Design the lower body shell of a throwable tracked robot, sealed to IP67, 500 a year; measure from the floor, midway between axles and sides, with y to the rear. Shafts of 10 mm cross it at y ±80.6, z 47, in 14 x 10 mm bushes from x ±54.5 and 22 x 7 mm seals from x ±64.7, carry 34 mm gears inside, and take 3,000 N upward at x ±83 from each wheel in a landing. A cover closes it at z 64.5 over a 1.5 mm cord, with M2.5 screws at (±51.5, ±104.5) and (±68.5, ±28) and 2 mm dowels at (60, -28.5) and (-60, 28.5); M3 screws for the internals enter at z 35 at (±34.5, -90.1), (±34.5, -40.6), (±27.5, 73), (±27.5, 40.6), (±44.3, ±28.5), (37, 73.1) and (37, 88.1), and 8 mm cameras look out sideways at y 0, z 52, each with two 5 mm lamps at y ±12, z 55.5 and two 3 mm lamps at y ±13.5, z 49.3. A battery 74 mm wide, 69 long and 19.6 high lies in the middle of the floor.

The shell has to hold bush and seal seats in line under 3 kN a wheel and stay watertight, so I mill it from one 7075-T6 billet and hard anodise it. 500 a year suits that, and there are no seams to leak.

The floor is 2 mm thick and the sides 2.5. Material stays where load enters: 30 mm bosses round the bushes, and 26 mm necks that leave 2 mm round each seal. The rim is at least 5 mm wide. Its groove, 2 mm wide and 1.15 deep, squeezes the cord by 0.35 mm.

Pads and cross ribs rise to z 35. The M3 holes are drilled 7.1 mm deep from there and end 1 to 2 mm above the underside, so no screw opens a leak.

Pods at the sides make room for the cameras. Round wells clear the gears. Inside corners of 5.5 mm let a stout cutter reach the floor. Nose and tail are scooped at 37 degrees, with ramps inside that keep the wall about 2 mm thick.

CAD program (build123d, mm):

```python
"""Hull."""

import math
from build123d import *

BELT_R, BELT_T = 41, 2  # the track as moulded, 80 Shore A
WHEEL_TEETH = 36
RUN_TEETH = 22  # in each straight run
TOOTH_PITCH = math.pi * (2 * BELT_R + BELT_T) / WHEEL_TEETH
CLEAT_H = 4
AXLE_Y = RUN_TEETH * TOOTH_PITCH / 2
AXLE_Z = BELT_R + BELT_T + CLEAT_H
SIDES = (1, -1)
BELLY_Z, BAND_Z, SEAM_Z = 25, 52, 64.5
BODY_X, BODY_Y, BODY_CORNER = 55, 108, 3
TUB_X, NOSE_R, NOSE_RAKE = 52, 23, 13
BILGE_R, BILGE_FADE = 3, 35  # the rounded lower edge runs out where the nose leans this many degrees from upright
SCOOP_Y, SCOOP_SLOPE, SCOOP_W, SCOOP_FLANK, SCOOP_R = 77, 37, 26, 21, 12
POD_X, POD_Y, POD_LOW_Y, POD_Z = 72, 31.5, 25.5, 40
BOSS_D, BOSS_X, NECK_D, NECK_X = 30, 63, 26, 72
MILL_R = 5.5  # inside corners
NOSE_HOLES = [(s * x, z, d) for s in SIDES for x, z, d in ((25, 57, 3.5), (29, 41, 3))]
NOSE_HOLE_END = 103.8
COVER_SCREWS = [(s * x, e * y) for s in SIDES for e in SIDES for x, y in ((51.5, 104.5), (68.5, 28))]
DOWELS = ((60, -28.5), (-60, 28.5))
ROOM_X, ROOM_Y, POD_ROOM_X, POD_ROOM_Y = 49.5, 102.5, 67, 23
LEDGE_Z, POD_FLOOR_Z, SEAT_Z, FLOOR_Z = 50, 42, 35, 27
SEAT_Y, SEAT_X, SEAT_MID_Y = 95, 22, 85
BAY_FRONT, BAY_REAR = -72.5, 69.5
PAD_X, PAD_Y, RIB_Y = 39.5, 24, 44  # pads for the strap; cross ribs that stop the battery and carry the motor plates
RAMP_X, RAMP_Y, RAMP_WALL, BALL_R = 23, 102, 2.2, 4
WELL_R, WELL_FROM = 19.5, {(1, -1): 38, (-1, -1): 38, (1, 1): 41, (-1, 1): 34}  # wells for gears and code wheel, by side and end
CORD_LAND = 0.7
CORD_GROOVE_W = 2
CORD_GROOVE_H = 1.15
SHAFT_HOLE = 11
BUSH_D = 14
BUSH_X = 54.5
SEAL_D = 22
SEAL_X = 64.7
LEAD_IN = 0.4
CAMERA_Y = 88
SIDE_LENS_Z = 52
WALL_AT_LENS = 3.5
BARREL_D = 8
LENS_SEAT_D = 12
LENS_RING_D = 9.6
LENS_RING_H = 1.4
BIG_LAMPS, BIG_LAMP_D, BIG_DISH_D = ((12, -3.5), (-12, -3.5)), 5, 9.4
SMALL_LAMPS = ((13.5, 2.7), (-13.5, 2.7))
SMALL_DISH_D = 6
SMALL_DISH_Z = 2.5
SMALL_LAMP_BORE = 4.2
TRACK_MOTOR_X, FLIPPER_MOTOR_X = 35, 28  # the gearheads' faces
PLATE_T = 6
PLATE_WEB = 2.5
TRACK_FEET, FLIPPER_FEET = (-9.5, 40), (7.6, 40)  # screws, from the axle toward the robot's middle
READER_X = 37
READER_PITCH = 15
BATTERY_L = 69
FOAM_FITTED = 1.4
STRAP_SCREWS = [(s * 44.3, e * 28.5) for s in SIDES for e in SIDES]
LIP_Y = BATTERY_L / 2 + FOAM_FITTED
UP = (Align.CENTER, Align.CENTER, Align.MIN)
DOWN = (Align.CENTER, Align.CENTER, Align.MAX)


def tan(degrees):
    return math.tan(math.radians(degrees))


def polar(radius, degrees):
    return radius * math.cos(math.radians(degrees)), radius * math.sin(math.radians(degrees))


def rounded(*corners):
    """A polygon through (x, y, corner radius)."""
    turning = sum(a[0] * b[1] - b[0] * a[1] for a, b in zip(corners, corners[1:] + corners[:1]))
    with BuildSketch() as shape:
        Polygon(*[c[:2] for c in (corners if turning > 0 else corners[::-1])], align=None)
        for x, y, radius in corners:
            if radius:
                fillet(shape.vertices().sort_by_distance((x, y, 0))[0], radius)
    return shape.sketch


def both_sides(*half):
    """The corners of one half of an outline, and their mirror images in x = 0."""
    return (*half, *[(-x, y, r) for x, y, r in reversed(half)])


def all_round(*quarter):
    """The corners of a quarter of an outline, from +x toward +y, mirrored into the other three."""
    return both_sides(*[(x, -y, r) for x, y, r in reversed(quarter)], *quarter)


def across(side, x, y, z, turn=0):
    """A place whose z points out of that side of the robot and whose y points up."""
    return Plane((side * x, y, z), x_dir=(0, side, 0), z_dir=(side, 0, 0)).location * Rot(0, 0, turn)


def tapped(d, pitch, depth, drilled):
    """A blind tapped hole that enters z = 0 downward."""
    core = (d - pitch) / 2
    with BuildPart() as hole:
        with BuildSketch(Plane.XZ):
            Polygon((0, 0), (0, -drilled - core * tan(31)), (core, -drilled), (core, -depth), (d / 2, -depth), (d / 2, 0), align=None)
        revolve(axis=Axis.Z)
    return hole.part


def camera_openings():
    """The bores for one camera and its four lamps."""
    with BuildPart() as bores:
        for places, d, z in (([(0, 0)], BARREL_D + 0.2, -1), ([(0, 0)], LENS_RING_D, WALL_AT_LENS - LENS_RING_H), ([(0, 0)], LENS_SEAT_D, WALL_AT_LENS),
                             (BIG_LAMPS, BIG_LAMP_D + 0.2, -1), (BIG_LAMPS, BIG_DISH_D, WALL_AT_LENS), (SMALL_LAMPS, SMALL_LAMP_BORE, -1), (SMALL_LAMPS, SMALL_DISH_D, SMALL_DISH_Z)):
            with Locations(*[(x, y, z) for x, y in places]):
                Cylinder(d / 2, BODY_Y - CAMERA_Y + 1 - z, align=UP)
    return bores.part


SIDE_CAMERAS = [across(s, POD_ROOM_X, 0, SIDE_LENS_Z, 180) for s in SIDES]
AXLE_ENDS = [(s, e) for e in (-1, 1) for s in SIDES]
PLATE_X = {-1: TRACK_MOTOR_X + PLATE_WEB - PLATE_T, 1: FLIPPER_MOTOR_X + PLATE_WEB - PLATE_T}  # inner faces, front and rear
PLATE_SCREWS = [(s * (PLATE_X[-1] + PLATE_T / 2), -AXLE_Y + u) for s in SIDES for u in TRACK_FEET]
FOOT_SCREWS = [(-s * (PLATE_X[1] + PLATE_T / 2), AXLE_Y - u) for s in SIDES for u in FLIPPER_FEET]
READER_SCREWS = [(READER_X, AXLE_Y + e * READER_PITCH / 2) for e in SIDES]
RIM_THREAD, SEAT_THREAD = (2.5, 0.45, 6.5, 8), (3, 0.5, 6.3, 7.1)
DOWEL_D = 2
DOWEL_IN = 4.5


def nose_profile():
    """The tub seen from the side."""
    chin = BODY_Y - (BAND_Z - BELLY_Z) * tan(NOSE_RAKE)
    return rounded(*both_sides((chin, BELLY_Z, NOSE_R), (BODY_Y, BAND_Z, 0), (BODY_Y, SEAM_Z, 0)))


def bilge_profile():
    """The line that the tub's rounded lower edge follows: it leaves the nose below the band."""
    chin = BODY_Y - (BAND_Z - BELLY_Z) * tan(NOSE_RAKE) - NOSE_R * (tan(45 - NOSE_RAKE / 2) - tan(45 - BILGE_FADE / 2))
    return rounded(*both_sides((chin, BELLY_Z, NOSE_R), (chin + (SEAM_Z - BELLY_Z) * tan(BILGE_FADE), SEAM_Z, 0)))


def pod_profile():
    return rounded(*both_sides((POD_LOW_Y, POD_Z, 4), (POD_LOW_Y, BAND_Z, MILL_R), (POD_Y, BAND_Z, 0), (POD_Y, SEAM_Z, 0)))


def band_profile():
    """What stands proud of the tub's side: the rim band, the bearing bosses and the camera pod."""
    with BuildSketch() as band:
        with Locations((0, BAND_Z)):
            Rectangle(2 * BODY_Y, SEAM_Z - BAND_Z, align=(Align.CENTER, Align.MIN))
        with Locations((-AXLE_Y, AXLE_Z), (AXLE_Y, AXLE_Z)):
            Circle(BOSS_D / 2)
        fillet([v for v in band.vertices() if abs(v.Y - BAND_Z) < 0.01 and abs(v.X) < BODY_Y - 1], MILL_R)
        add(pod_profile())
    return band.sketch


def room_outline(grown=0):
    """The hull's opening, or a line at that distance outside it."""
    out, into = MILL_R + grown, MILL_R - grown
    return rounded(*all_round((POD_ROOM_X + grown, POD_ROOM_Y + grown, out), (ROOM_X + grown, POD_ROOM_Y + grown, into), (ROOM_X + grown, ROOM_Y + grown, out + 1)))


def pod_room_outline():
    return rounded(*all_round((POD_ROOM_X, POD_ROOM_Y, MILL_R), (ROOM_X, POD_ROOM_Y, MILL_R), (ROOM_X, SEAT_MID_Y / 2, MILL_R)))


def seat_outline():
    return rounded(*all_round((ROOM_X, SEAT_Y, MILL_R), (SEAT_X, SEAT_Y, MILL_R), (SEAT_X, SEAT_MID_Y, 3)))


def bay_outline():
    """The floor: a bay for the battery between four pads and two cross ribs, and a bay for the motors beyond each rib."""
    with BuildSketch() as bays:
        add(rounded(*all_round((ROOM_X, PAD_Y, MILL_R), (PAD_X, PAD_Y, 3), (PAD_X, LIP_Y, MILL_R))))
        for near, far in ((-RIB_Y, BAY_FRONT), (RIB_Y, BAY_REAR)):
            add(rounded(*both_sides((ROOM_X, near, MILL_R), (ROOM_X, far, MILL_R))))
    return bays.sketch


def scoop_plane(end):
    """Its origin is the scoop's lower edge, and its z runs up the slope toward that end."""
    return Plane((0, end * SCOOP_Y, BELLY_Z), x_dir=(-end, 0, 0), z_dir=(0, *(end * polar(1, SCOOP_SLOPE)[0], polar(1, SCOOP_SLOPE)[1])))


def ramp_profile():
    """The inside of the rear scoop, in y and z."""
    foot = SCOOP_Y - RAMP_WALL / math.sin(math.radians(SCOOP_SLOPE)) + (FLOOR_Z - BELLY_Z) / tan(SCOOP_SLOPE)
    return ((BAY_REAR - 12, FLOOR_Z, 0), (foot, FLOOR_Z, BALL_R + 1), (RAMP_Y, FLOOR_Z + (RAMP_Y - foot) * tan(SCOOP_SLOPE), BALL_R + 1), (RAMP_Y, SEAM_Z, 0), (BAY_REAR - 12, SEAM_Z, 0))


def ball_pocket(profile, x0, x1):
    """A side profile swept from x0 to x1, its edges rounded as a ball mill leaves them."""
    with BuildPart() as pocket:
        extrude(Plane.YZ.offset(x0) * profile, amount=x1 - x0)
        sides = pocket.faces().filter_by(Axis.X)
        fillet([e for f in sides for e in f.edges() if e.center().Z < SEAM_Z - 0.1 and abs(e.center().Y) > BAY_REAR - 11.9], BALL_R)
    return pocket.part


with BuildPart() as bilge:
    extrude(Plane.YZ * bilge_profile(), amount=TUB_X, both=True)
    fillet([e for f in bilge.faces().filter_by(Axis.X) for e in f.edges() if e.center().Z < SEAM_Z - 0.1], BILGE_R)
with BuildPart() as hull:
    extrude(Plane.YZ * nose_profile(), amount=TUB_X, both=True)
    add(bilge.part, mode=Mode.INTERSECT)
    extrude(Plane.YZ * band_profile(), amount=BODY_X, both=True)
    extrude(Plane.YZ * pod_profile(), amount=POD_X, both=True)
    fillet([e for e in hull.edges().filter_by(Axis.Z) if (round(abs(e.center().X), 1), round(abs(e.center().Y), 1)) in ((BODY_X, BODY_Y), (POD_X, POD_Y))], BODY_CORNER)
    with Locations(*[across(s, 0, e * AXLE_Y, AXLE_Z) * Pos(0, 0, TUB_X) for s, e in AXLE_ENDS]):
        Cylinder(BOSS_D / 2, BOSS_X - TUB_X, align=UP)
        Cylinder(NECK_D / 2, NECK_X - TUB_X, align=UP)
    for end in SIDES:  # scoops under nose and tail
        scoop = rounded(*both_sides((SCOOP_W / 2 + 30, -30 * tan(SCOOP_FLANK), 0), (SCOOP_W / 2, 0, SCOOP_R)))
        extrude(scoop_plane(end).offset(-2) * scoop, amount=44, mode=Mode.SUBTRACT)
    for outline, z in ((room_outline(), LEDGE_Z), (pod_room_outline(), POD_FLOOR_Z), (seat_outline(), SEAT_Z), (bay_outline(), FLOOR_Z)):
        extrude(Plane.XY.offset(z) * outline, amount=SEAM_Z - z, mode=Mode.SUBTRACT)
    for end in SIDES:  # ramps over the scoops, and gear wells
        add(ball_pocket(rounded(*[(end * y, z, r) for y, z, r in ramp_profile()]), -RAMP_X, RAMP_X), mode=Mode.SUBTRACT)
        with BuildSketch(mode=Mode.PRIVATE) as well:
            with Locations((end * AXLE_Y, AXLE_Z)):
                Circle(WELL_R)
                Rectangle(2 * WELL_R, SEAM_Z - AXLE_Z, align=(Align.CENTER, Align.MIN))
            with Locations((end * AXLE_Y, SEAM_Z)):
                Rectangle(2 * WELL_R, WELL_R, align=(Align.CENTER, Align.MIN), mode=Mode.SUBTRACT)
        add([ball_pocket(well.sketch, WELL_FROM[1, end], ROOM_X), ball_pocket(well.sketch, -ROOM_X, -WELL_FROM[-1, end])], mode=Mode.SUBTRACT)
    with BuildSketch(Plane.XY.offset(SEAM_Z)):  # groove for the cord seal
        add(room_outline(CORD_LAND + CORD_GROOVE_W))
        add(room_outline(CORD_LAND), mode=Mode.SUBTRACT)
    extrude(amount=-CORD_GROOVE_H, mode=Mode.SUBTRACT)
    with BuildPart(mode=Mode.PRIVATE) as seats:  # bush H7, seal H8
        with BuildSketch(Plane.XZ):
            Polygon((0, ROOM_X - 1), (SHAFT_HOLE / 2, ROOM_X - 1), (SHAFT_HOLE / 2, BUSH_X), (BUSH_D / 2, BUSH_X), (BUSH_D / 2, SEAL_X - LEAD_IN), (BUSH_D / 2 + LEAD_IN, SEAL_X),
                    (SEAL_D / 2, SEAL_X), (SEAL_D / 2, NECK_X - LEAD_IN), (SEAL_D / 2 + LEAD_IN, NECK_X), (0, NECK_X), align=None)
        revolve(axis=Axis.Z)
    with Locations(*[across(s, 0, e * AXLE_Y, AXLE_Z) for s, e in AXLE_ENDS]):
        add(seats.part, mode=Mode.SUBTRACT)
    with Locations(*SIDE_CAMERAS):
        add(camera_openings(), mode=Mode.SUBTRACT)
    for places, z, thread in ((COVER_SCREWS, SEAM_Z, RIM_THREAD), (PLATE_SCREWS + FOOT_SCREWS + STRAP_SCREWS + READER_SCREWS, SEAT_Z, SEAT_THREAD)):
        with Locations(*[(x, y, z) for x, y in places]):
            add(tapped(*thread), mode=Mode.SUBTRACT)
    with Locations(*[(x, y, SEAM_Z) for x, y in DOWELS]):
        Cylinder(DOWEL_D / 2, DOWEL_IN + 1, align=DOWN, mode=Mode.SUBTRACT)
    for x, z, d in NOSE_HOLES:  # blind holes that locate a bumper or tool
        with Locations(Location((x, -NOSE_HOLE_END + (z < BAND_Z) * 2, z), (90, 0, 0))):
            Cylinder(d / 2, 8, align=UP, mode=Mode.SUBTRACT)

result = hull.part
```
